Behind its pivot, each rocking arm of a delivery robot ends in a swivel caster. This piece joins the caster to the arm. 600 a year, half left-handed and half right-handed.

Datum: the caster's swivel axis, on its mounting face; x forward, y outward.

- Caster plate: 85 mm along x, 100 mm along y, four M8 screws from below on 60 x 80 mm. Keep 44 mm clear over the kingpin.
- The arm is an upright plate, 7.94 mm thick, centred on y −11. Its edge lies level with the mounting face from x 46 to 87, then steps up.
- The arm's pivot is 132 mm ahead and 73 mm below.
- A 20 mm chassis buffer, centred on x 44, y −11, has its face 15 mm above the mounting face. It must stop the arm at 4° of swing.
- Load: 800 N upward, shocks included, up to 35 mm behind the axis.

A flat plate does the whole job: bolted below, welded to the arm, and struck by the buffer on top. It is laser-cut from 7.94 mm S235, the arm's own thickness.

That thickness also sets the stop. It leaves 7.1 mm under the buffer, and the buffer's far edge, 98 mm from the pivot, closes that gap at 4°.

Bending is greatest where the arm's support ends: 800 N x 81 mm over a section 94 mm wide gives 65 MPa on average, against a yield of 235 MPa.

From the caster's 85 x 100 mm outline, the plate tapers to a 30 mm tongue at x 87. The tongue lies in the arm's step and leaves room for a weld on both sides.

The M8 threads are cut right through the plate, so no nuts are needed, and the same piece turned over serves the other arm.

CAD program (build123d, mm):

```python
"""Caster pad. Drawn for the left arm; the right one has it turned over."""

from build123d import *

HEAVY = 7.94
CORNERS = [(1, 1), (1, -1), (-1, 1), (-1, -1)]


def four(x, y):
    return [(sx * x, sy * y) for sx, sy in CORNERS]


CASTERS = four(282, 155)
CASTER_PLATE, CASTER_PATTERN, CASTER_RELIEF = (85, 100, 8), four(30, 40), 44  # the last: the hole over the kingpin
HUB_Y = 148
PAD_TONGUE = (87, 30)

(length, width, radius), (reach, tip), arm = CASTER_PLATE, PAD_TONGUE, HUB_Y - HEAVY / 2 - CASTERS[0][1]
with BuildPart() as pad:
    with BuildSketch():
        Polygon((-length / 2, -width / 2), (length / 2, -width / 2), (reach, arm - tip / 2), (reach, arm + tip / 2), (length / 2, width / 2), (-length / 2, width / 2), align=None)
        fillet(vertices(), radius)
        Circle(CASTER_RELIEF / 2, mode=Mode.SUBTRACT)
        with Locations(*CASTER_PATTERN):
            Circle(8 / 2, mode=Mode.SUBTRACT)
    extrude(amount=HEAVY)

result = pad.part
```
